Design the plate that joins the slurry pump to the crawler's welded stainless head. It also roofs the suction chamber below.

Datum: pump axis, x right, y forward. Below the plate, level with its underside, are two arms with outer faces at x = ±127, the chamber's rear wall at y = -120 and the hood's flat top from y = 68 forward. All are welded to it.

Above lie a 6 mm wear plate and the volute's 10 mm flange, held by M8 × 25 screws from above. By radius and angle they stand at 117/-45°, 120/-90°, 124/-135°, 128/180°, 132/135° and 137/90°; by x, y at (230, 77), (134, 137) and (146, 17). The flange reaches 10 mm beyond their centres. The inlet is 90 mm.

The pump makes 3 bar. Most of the screws' undersides can't be reached once the head is welded. Forty a year.

With no access to most screws from below, the deck itself must hold the threads. It is 10 mm stainless 304. The screws reach 25 - 10 - 6 = 9 mm into it, about seven turns of M8. At 3 bar on roughly 40,000 mm² the pump pushes up with 12 kN, or 1.3 kN on each of the nine screws.

The outline is two shapes in one. A rectangle from x = -127 to 127 and y = -136 to 110 covers the arms to their outer faces. It laps 16 mm behind the chamber wall and 42 mm over the hood, which gives edges to weld. A spiral shape follows the volute's flange 1 mm outside it and carries the outlet side, which overhangs the right arm.

The 90 mm inlet matches the pump's. All of it is one laser cut, with the nine holes at 6.8 mm, the tapping size of M8, and they are then tapped.

Two of these holes are in the way of the welding. Those at 120/-90° and 128/180° open below right on the outer faces of the chamber's rear wall and the left arm, where the outside welds run, and their screws end only 1 mm above. A bead there would spoil the threads, so both welds stop 10 mm to either side of the hole's centre. These two gaps, each 20 mm long, go on the head's weld drawing, and are closed with sealant after welding.

The model, in CadQuery:

```python
"""Pump deck."""

import math
import cadquery as cq

PUMP_Y = 1000
ARM_X, ARM_T = 119, 8
BOX_BACK = 880
DECK_T = 10
INLET_D = 90
VOLUTE_FLANGE = 29
SPIRAL = [(-45, 98), (-90, 101), (-135, 105), (-180, 109), (-225, 113), (-270, 118)]  # angle, radius
TONGUE_R = 95
OUTLET_AT = (170, 77)
OUTLET_R = 41
VOLUTE_BOLT_OUT = 19
VOLUTE_TAP_DRILL = 6.8  # for M8


def polar(radius, angle):
    return radius * math.cos(math.radians(angle)), radius * math.sin(math.radians(angle))


def spiral(grow):
    """The volute's room seen from above, grown all round; the impeller turns clockwise."""
    (x, y), r = OUTLET_AT, OUTLET_R + grow
    tongue = (math.sqrt((TONGUE_R + grow) ** 2 - (y - r) ** 2), y - r)
    spots = [polar(radius + grow, angle) for angle, radius in SPIRAL]
    return (
        cq.Workplane("XY")
        .moveTo(*tongue)
        .threePointArc(spots[0], spots[1])
        .threePointArc(spots[2], spots[3])
        .threePointArc(spots[4], spots[5])
        .lineTo(x, y + r)
        .threePointArc((x + r, y), (x, y - r))
        .close()
        .extrude(DECK_T)
        .edges(cq.selectors.NearestToPointSelector((*tongue, DECK_T / 2)))
        .fillet(5)
    )


VOLUTE_BOLTS = [polar(radius + VOLUTE_BOLT_OUT, angle) for angle, radius in SPIRAL] + [(OUTLET_AT[0] + u * (OUTLET_R + VOLUTE_BOLT_OUT), OUTLET_AT[1] + v * (OUTLET_R + VOLUTE_BOLT_OUT)) for u, v in ((1, 0), (-0.6, 1), (-0.4, -1))]


def make_pump_deck():
    back = BOX_BACK - 16 - PUMP_Y
    plate = (
        cq.Workplane("XY", origin=(0, back, 0))
        .box(2 * (ARM_X + ARM_T), 110 - back, DECK_T, centered=(True, False, False))
    )
    return (
        spiral(VOLUTE_FLANGE + 1)
        .union(plate)
        .faces(">Z")
        .workplane(origin=(0, 0, 0))
        .hole(INLET_D)
        .pushPoints(VOLUTE_BOLTS)
        .hole(VOLUTE_TAP_DRILL)  # tapped M8; the outside welds stop 10 to either side of those at -90 and 180 degrees
    )


result = make_pump_deck()
```
